- Holds the gear and output bearing of a handling arm's tool axis, hanging under the wrist.
- Datum: the wrist's milled underside, depths downward.
- Wrist: 68 mm bore, 9 mm deep above the datum; six M5 threads on an 86 circle. The wrist is 138 mm across.
- Fixed gear ring: 60 mm outside, 6.5 thick, lower face at 2 mm, twelve M3 screws on a 54 circle from above. A 43 mm cup hangs below it and turns.
- Crossed roller bearing: 55 mm outside, 10 high, from 27 to 37 mm.
- Cover: 74 mm across, its face at 41.3 mm, with a 55 mm spigot that clamps the bearing; eight M3 screws on a 65 circle. This part ends at 41 mm: the 0.3 mm gap lets the screws press the spigot on the bearing.
- Grease must stay in and oil mist out at both joints; O-ring cord 1.5 mm.
- Peak torque 43 N m; 10 kg hangs from the bearing.
- Gear ring and bearing must share one axis. 300 a year.

Everything here is round and must be concentric, so the part is turned from bar and bored from both ends. It hangs at the arm's tip, where weight costs most, so I choose aluminium. The 7075-T6 grade gives the small M3 threads a strong wall.

A 100 x 12 mm flange meets the wrist, and a 68 mm spigot 7 mm high centres it. The M5 heads sink 6 mm into the flange and just clear the 74 mm body below.

Inside, a 60 mm bore locates the gear ring on a ledge 2 mm below the datum. The bore then narrows to 47 mm, which clears the turning cup by 2 mm all round and forms the bearing's upper shoulder. The 55 mm bearing seat opens downward to the cover.

At 43 N m each of the twelve gear screws answers for only 133 N, so friction under their heads is enough. A groove round the spigot and a rebate at the lower mouth take the two O-rings.

The model, in CadQuery:

```python
"""J4 housing. z points up along the tool axis; the brief's datum, the wrist's underside, lies at z = -27."""

import math
import cadquery as cq

PITCH = {3: 0.5, 4: 0.7, 5: 0.8, 6: 1, 8: 1.25, 10: 1.5, 12: 1.75, 14: 2}
CLEAR = {3: 3.4, 4: 4.5, 5: 5.5, 6: 6.6, 8: 9, 10: 11}
SINK = {3: 6, 4: 8, 5: 10, 6: 11, 8: 14, 10: 17.5}
DRILL_POINT = 140


def top(z, x=0, y=0):
    return cq.Workplane(cq.Plane((x, y, z), (1, 0, 0), (0, 0, 1)))


def under(z, x=0, y=0):
    return cq.Workplane(cq.Plane((x, y, z), (1, 0, 0), (0, 0, -1)))


RING_BOTTOM = -27
J4_FLANGE, J4_BODY, J4_SPIGOT, J4_PCD = (100, 12), 74, (68, 7), 86
SPLINE = (60, 6.5)
SPLINE_PCD = 54
SPLINE_Z = -29
ROLLER, ROLLER_LOW, HOUSING_END = (30, 55, 10), -64, -68
COVER_PCD = 65
J4_GROOVE = (2, 1.2)


def spun(*points):
    """A body of revolution about z through (r, z)."""
    return cq.Workplane("XZ").polyline(points).close().revolve(360, (0, 0), (0, 1))


def tapped(m, depth):
    """The tool for a tapped hole, from its mouth at the origin down to the drill point."""
    pitch = PITCH[m]
    core, core_depth = round(m - pitch + 0.01, 1), depth + 3 * pitch
    point = core / 2 / math.tan(math.radians(DRILL_POINT / 2))
    return spun((0, 0), (m / 2, 0), (m / 2, -depth), (core / 2, -depth), (core / 2, -core_depth),
                (0, -core_depth - point)).val()


def stepped(*steps, z=0, edge=0.5):
    """The half outline of a shaft of (diameter, length) steps from z upward, with both ends chamfered."""
    points = []
    for d, length in steps:
        points += [(d / 2, z), (d / 2, z + length)]
        z += length
    (r0, z0), (r1, z1) = points[0], points[-1]
    return [(r0 - edge, z0), (r0, z0 + edge), *points[1:-1], (r1, z1 - edge), (r1 - edge, z1)]


def hollow(*steps, z=0, edge=0.5):
    """The half outline of a bore of (diameter, length) steps from z upward, with a lead-in at both mouths."""
    points = stepped(*steps, z=z, edge=edge)
    return [(points[0][0] + 2 * edge, points[0][1]), *points[1:-1], (points[-1][0] + 2 * edge, points[-1][1])]


HOUSING_TOP, ROLLER_TOP = RING_BOTTOM + J4_SPIGOT[1], ROLLER_LOW + ROLLER[2]
COVER_GAP = 0.3
COVER_REBATE = (ROLLER[1] + 2 * J4_GROOVE[1], J4_GROOVE[0] - COVER_GAP)  # for the O-ring round the cover's spigot
SPIGOT_GROOVE = (J4_SPIGOT[0] - 2 * J4_GROOVE[1], RING_BOTTOM + 2)  # its diameter and lower flank
FLANGE_FOOT, FLANGE_EDGE = RING_BOTTOM - J4_FLANGE[1], 0.5  # the housing flange's open face, and the chamfer round it
OUTSIDE = (stepped((J4_BODY, FLANGE_FOOT - HOUSING_END), z=HOUSING_END)[:2] + [(J4_BODY / 2, FLANGE_FOOT)]
           + stepped(J4_FLANGE, (J4_SPIGOT[0] - 0.03, J4_SPIGOT[1]), z=FLANGE_FOOT, edge=FLANGE_EDGE))
BORE = hollow(COVER_REBATE, (ROLLER[1], ROLLER_TOP - HOUSING_END - COVER_REBATE[1]), (47, SPLINE_Z - ROLLER_TOP),
              (SPLINE[0], HOUSING_TOP - SPLINE_Z), z=HOUSING_END, edge=0.3)

groove = top(SPIGOT_GROOVE[1]).circle(J4_BODY / 2).circle(SPIGOT_GROOVE[0] / 2).extrude(J4_GROOVE[0])
spline_hole, cover_hole = tapped(3, 7), tapped(3, 8)

housing = (
    spun(*OUTSIDE, *BORE[::-1])
    .cut(groove)
    # spline
    .copyWorkplane(top(SPLINE_Z))
    .polarArray(SPLINE_PCD / 2, 0, 360, 12)
    .cutEach(lambda loc: spline_hole.moved(loc), useLocalCoords=True)
    # screws
    .copyWorkplane(under(FLANGE_FOOT))
    .polarArray(J4_PCD / 2, 0, 360, 6)
    .cboreHole(CLEAR[5], SINK[5], 6, J4_FLANGE[1] + 1)
    # cover
    .copyWorkplane(under(HOUSING_END))
    .polarArray(COVER_PCD / 2, 22.5, 360, 8)
    .cutEach(lambda loc: cover_hole.moved(loc), useLocalCoords=True)
)

result = housing
```
